A hoist motor's brake is released by a ring-shaped electromagnet; this is its coil.

- Lies in a steel groove 78 mm inside, 116 mm outside and 25 mm deep, and is potted there with epoxy
- Supply: 180 V direct current
- At least 750 ampere-turns with the copper 100 K above room temperature, to pull the armature in at its widest gap
- No more than 60 W cold
- Energised whenever the motor runs, with frequent switching
- Epoxy must separate the winding from the steel on every side
- 2,000 a year

The winding keeps 2 mm from the groove's walls and floor for the epoxy. That gives a ring of 82 mm bore and 112 mm outside. It is 20 mm long, which leaves 3 mm of depth above it.

The window is 15 x 20 = 300 mm². It takes 4,430 turns of 0.212 mm enamelled copper, of which 156 mm² is copper: a fill of 0.52, practical for a machine-wound coil.

The mean turn is π x 97 = 305 mm, so there are 1,350 m of wire with about 670 ohms. At 180 V that means 0.27 A, 49 W and 1,200 ampere-turns cold. At 100 K more the resistance rises by 39 %, and 860 ampere-turns remain.

Thicker wire would give more ampere-turns but also more heat, as the voltage is fixed.

CAD program (build123d, mm):

```python
"""Brake coil."""

from build123d import *

MAGNET = 34
GROOVE_BORE = 78
GROOVE_OUTER = 116
GROOVE_DEPTH = 25
COIL_LENGTH = 20
COIL_COVER = 2
COIL_START = MAGNET - GROOVE_DEPTH + COIL_COVER


def turned(*points):
    """The solid of revolution of an outline of (radius, z), or (radius, z, fillet)."""
    with BuildPart() as part:
        with BuildSketch(Plane.XZ) as outline:
            Polygon(*[p[:2] for p in points], align=None)
            for r, z, blend in [p for p in points if len(p) > 2]:
                fillet(outline.vertices().sort_by_distance((r, z))[0], blend)
        revolve(axis=Axis.Z)
    return part.part


bore = GROOVE_BORE + 2 * COIL_COVER
outer = GROOVE_OUTER - 2 * COIL_COVER
start = COIL_START
end = COIL_START + COIL_LENGTH

result = turned((bore / 2, start), (outer / 2, start), (outer / 2, end), (bore / 2, end))
```
